If the control of a walking exoskeleton fails, something solid must end the hip's travel before the child's joint does. This part is that end stop. Angles are measured about the hip axis, forward from the link above.

- The moving arm's root is 80 degrees wide. Its middle may swing from 79 to 201 degrees.
- A crushable block, 22 degrees long, lies between arm and stop at each end and hooks over the stop's outer corners.
- The stop lies on a ring of 60 mm bore and 81 mm outside, in a gap of 10 mm under the drive's cover, which it also supports.
- On a 36.5 mm radius the housing offers M3 threads at ±24, ±45, ±66 and ±91 degrees, and hardened 4 mm dowels can be set at ±10, ±80 and ±110, to stand 9 mm into the gap.
- Worst overrun: 115 N m.
- It must suit left and right legs, and be exchangeable for a child with less range. Ten a year.

What the arm and its two blocks leave free is the arc from -97 to 17 degrees. The stop fills it as one plate, 10 mm thick and from 30 to 40.5 mm in radius. It is the same from both faces, so turning it over makes the other leg's part.

An overrun puts 115 / 0.0365 = 3.2 kN on it. Screws in clearance holes would slip, so two dowels take the load, at 10 and -80 degrees, one near each end. If a single dowel took it all, it would press on the plate with 3,200 / (4 × 9) = 89 MPa, which 7075 bears easily.

Four M3 screws, at -24, -45, -66 and -91 degrees, pass through from the cover into the housing. The outer corners are cut back by 2 mm for the blocks' hooks. The outline is cut from plate, and the holes are drilled and reamed in a jig.

The model, in CadQuery:

```python
"""Hip stop."""

import math
import cadquery as cq


def polar(radius, angles):
    return [(radius * math.cos(math.radians(a)), radius * math.sin(math.radians(a))) for a in angles]


RANGE = dict(hip=(-20, 100), knee=(0, 100), ankle=(-20, 30))  # as far as the controller goes
FLEXION = dict(hip=1, knee=-1, ankle=1)  # 1 where flexing swings the lower link forward, -1 where backward
CLEAR = {3: 3.4, 4: 4.5, 5: 5.5}
SHIM_T = 0.3
BEARING_NIP = 0.04
RETAINER_T, RETAINER_BORE, RETAINER_D = 2.5, 60, 81
RETAINER_R = 36.5
FAN, RUN_OUT, ARM_GAP = 40, 1, 0.5  # the arm's root spreads so far to each side, and meets a buffer so far past the range
STOP_DOWELS = dict(hip=(10, -80), knee=(110, -10), ankle=(80, -80))  # one behind each face
STOP_SCREWS = dict(hip=(-24, -45, -66, -91), knee=(24, 45, 66, 91), ankle=(-91, -45, 24, 66))
STOP_DEPTH = 8.5
STOP_CORNER = 2
BUFFER_ARC = 22
DOWEL_SLIP = 4.1
MAGNET_LIFT = 3.5
COVER_RECESS = 1.3


class Stage:
    """The output side of a drive, as it follows from its bearing (bore, outside, width), the housing's bottom and the arm."""

    def __init__(self, bearing, bottom, arm_t, seat_step):
        self.bore, self.outside, self.width = bearing
        self.bottom, self.arm_t, self.stop_t = bottom, arm_t, arm_t + 2 * ARM_GAP
        self.bearing_low = bottom - BEARING_NIP
        self.bearing_top = self.bearing_low + self.width
        self.seat_top = self.bearing_top + SHIM_T
        self.retainer_face = bottom - RETAINER_T
        self.hub_face = self.retainer_face - ARM_GAP
        self.bar_seat = self.hub_face + seat_step
        self.cover_top = self.retainer_face - self.stop_t
        self.hub_end = self.cover_top - COVER_RECESS + MAGNET_LIFT
        self.dowel_length = STOP_DEPTH + RETAINER_T + self.stop_t - 1


HIP_STAGE = Stage((50, 66, 8), bottom=-32, arm_t=9, seat_step=0)  # crossed rollers
LEG_STAGE = Stage((50.8, 63.5, 6.35), bottom=-30, arm_t=5, seat_step=1)  # four-point contact
STAGE = dict(hip=HIP_STAGE, knee=LEG_STAGE, ankle=LEG_STAGE)


def stop_angles(joint):
    """Where the arm points as it meets the front and the rear buffer."""
    front, rear = sorted(180 - FLEXION[joint] * angle for angle in RANGE[joint])
    return front - RUN_OUT, rear + RUN_OUT


def unswept(joint, short):
    """The wedge that stays so many degrees short of the arm's root at both stops; x toward the upper link and y forward."""
    front, rear = stop_angles(joint)
    return rear + FAN + short - 360, front - FAN - short


def stop_outline(joint):
    first, last = unswept(joint, BUFFER_ARC)
    middle = (first + last) / 2
    corner = math.degrees(STOP_CORNER / (RETAINER_D / 2))
    inner = polar(RETAINER_BORE / 2, (first, middle, last))
    sides = polar(RETAINER_D / 2 - STOP_CORNER, (first, last))
    outer = polar(RETAINER_D / 2, (first + corner, middle, last - corner))
    return (
        cq.Workplane("XY")
        .moveTo(*inner[0])
        .lineTo(*sides[0])
        .lineTo(*outer[0])
        .threePointArc(outer[1], outer[2])
        .lineTo(*sides[1])
        .lineTo(*inner[2])
        .threePointArc(inner[1], inner[0])
        .close()
    )


joint = "hip"

plate = (
    stop_outline(joint)
    .pushPoints(polar(RETAINER_R, STOP_DOWELS[joint]))
    .circle(DOWEL_SLIP / 2)
    .pushPoints(polar(RETAINER_R, STOP_SCREWS[joint]))
    .circle(CLEAR[3] / 2)
    .extrude(STAGE[joint].stop_t / 2, both=True)
)

result = plate
```
